Please design the cap that keeps a pulley shaft's ball bearing in its housing. On the motor side it also centres a motor bracket.

Measure outward from the floor of the cap's seat, on the shaft's axis. The seat is 35 H7 and 3.5 mm deep to the housing's side. The bearing's outer ring, 28 mm across, ends 0.1 mm below the floor; its inner ring turns and is 19.2 mm across. A 14 mm shaft passes through.

Three M4 threads are centred on the seat's wall, at 17.5 mm radius and 120° apart. The bracket must lie flat on the housing's side, and its spigot is 21.98 mm in diameter and 1.8 mm long.

The cap only stops the shaft's end float. The air is dry; we need 2,000 a year.

The cap locates two things, so its outline and its pilot must be concentric. I mill both in one set-up from 6061-T6.

The outline is 34.97 mm for the H7 seat. At 3.4 mm thick the cap lies 0.1 mm below the housing's side, and the bracket seats on the housing alone. The pilot is 22 mm wide and 2 mm deep, so the spigot does not reach its floor.

On the bearing side a recess 24 mm wide and 0.5 mm deep clears the turning inner ring; the rim outside it stops the outer ring. The 14.6 mm bore leaves 0.3 mm round the shaft.

There is no room for whole screw heads between pilot and rim. The countersunk holes therefore sit on the rim itself, half in the cap and half in the housing. They are drilled before the outline cuts them open.

The part in build123d (millimetres):

```python
"""Bearing cap."""

import math
from build123d import *

CLEAR = {3: 3.4, 4: 4.5, 5: 5.5}
SUNK_HEAD = {3: (6.72, 2), 4: (8.96, 2.5)}  # ISO 10642: head diameter, key
CAP_D, CAP_SEAT_D, CAP_BORE = 34.97, 35, 14.6  # the seat is bored H7
CAP_T = 3.4
CAP_RELIEF_D = 24
CAP_RELIEF = 0.5
CAP_SCREW_ANGLES = (90, 210, 330)
SIDE_PILOT_D = 22
SIDE_PILOT = 2
LOW = (Align.CENTER, Align.CENTER, Align.MIN)
HIGH = (Align.CENTER, Align.CENTER, Align.MAX)
CAP_SCREWS = [(CAP_SEAT_D / 2 * math.cos(math.radians(a)), CAP_SEAT_D / 2 * math.sin(math.radians(a))) for a in CAP_SCREW_ANGLES]


def hole(d, depth):
    Cylinder(d / 2, depth, align=HIGH, mode=Mode.SUBTRACT)


def countersink(m, deeper=0):
    d = SUNK_HEAD[m][0] + 2 * deeper
    Cone(m / 2, d / 2, (d - m) / 2, align=HIGH, mode=Mode.SUBTRACT)


r = CAP_D / 2
with BuildPart() as cap:
    Cylinder(r, CAP_T, align=LOW)
    Cylinder(CAP_RELIEF_D / 2, CAP_RELIEF, align=LOW, mode=Mode.SUBTRACT)  # clears the inner ring
    with Locations((0, 0, CAP_T)):
        hole(SIDE_PILOT_D, SIDE_PILOT)
        hole(CAP_BORE, CAP_T)
        with Locations(*CAP_SCREWS):
            hole(CLEAR[4], CAP_T)
            countersink(4)

result = cap.part
```
